- A child switches a small robot with this part: pulled out of the right wall is on, pushed in is off. It moves a slide switch in the middle of the body.
- Datum: x from the centreline, positive to the left; sideways sizes from the switch's line.
- Switch knob: 4 x 4 mm, at x 8.75 when off and 6.25 when on. A detent pulls it into either end. It must not take hand loads.
- Right wall, x -30 to -27: slot 22.5 x 3.5 mm.
- Inner guide, x 20.5 to 23.5: slot 16.5 x 3.5 mm.
- Left wall: inner face at x 27, free to serve as a stop.
- The wheels reach x -46; stay inside that.
- Loads: 50 N in, out, or down on the outer end.
- Indoors, 300 a year, no tooling.

Hand loads must go into the walls, so the part is a bar right across the body with a stop for each direction. Pushed in, its end meets the left wall. Pulled 2.5 mm, a 27 mm wide head meets the right wall beside the slot.

Both slots are 3.5 mm high, so a flat 3 mm MDF bar slides in them with 0.5 mm of play, and a laser cuts it without tooling. It is 22 mm wide in the wall and 16 mm in the guide.

The eye round the knob is 4.8 mm along the travel. Its 0.4 mm of play each way lets the bar stop first, and the detent finishes. Sideways it is 5.3 mm, so the slots take side loads before the knob does.

The round end stands out 10 mm when off and 12.5 mm when on, with a 6 mm hole. A 50 N thumb there gives 18 MPa just behind the head, against about 23 for thin MDF. A 2 mm fillet eases that corner.

CAD program (build123d, mm):

```python
"""Switch key. A bar across the box, with an eye round the switch's knob. Pulled out is on. The side plates take every push and pull, and its two slots every side load."""

from build123d import *

SHEET = 3
WIDTH = 60
SLIDE_PLAY = 0.5  # of wood that runs in a cut slot
INNER_X = WIDTH / 2 - SHEET
SWITCH_AT = (7.5, 16, 90)
SWITCH_TRAVEL = 2.5
KNOB = 4
KNOB_X = SWITCH_AT[0] + SWITCH_TRAVEL / 2  # switched off
KEY_RING_D, KEY_PROUD, KEY_HOLE_D, KEY_RIM = 22, 10, 6, 3
KEY_HEAD, KEY_BAR = (9, 27), 16
EYE_PLAY = 0.4  # the key stops on the box this far before the switch's end, and the detent snaps the knob home
KEY_TIP_X = -WIDTH / 2 - KEY_PROUD

ring_x, shoulder_x = KEY_TIP_X + KEY_RING_D / 2, -INNER_X + SWITCH_TRAVEL
from_left = (Align.MIN, Align.CENTER)
with BuildPart() as key:
    with BuildSketch() as outline:
        with Locations((ring_x, 0)):
            Circle(KEY_RING_D / 2)
            Rectangle(shoulder_x - ring_x, KEY_RING_D, align=from_left)
        with Locations((shoulder_x, 0)):
            Rectangle(*KEY_HEAD, align=from_left)
            Rectangle(INNER_X - shoulder_x, KEY_BAR, align=from_left)
        fillet(outline.vertices().group_by(Axis.X)[-2], 2)
        chamfer(outline.vertices().group_by(Axis.X)[-1], 0.8)
        with Locations((KEY_TIP_X + KEY_RIM + KEY_HOLE_D / 2, 0)):
            Circle(KEY_HOLE_D / 2, mode=Mode.SUBTRACT)
        with Locations((KNOB_X, 0)):
            Rectangle(KNOB + 2 * EYE_PLAY, KNOB + 2 * EYE_PLAY + SLIDE_PLAY, mode=Mode.SUBTRACT)
    extrude(amount=SHEET)

result = key.part
```
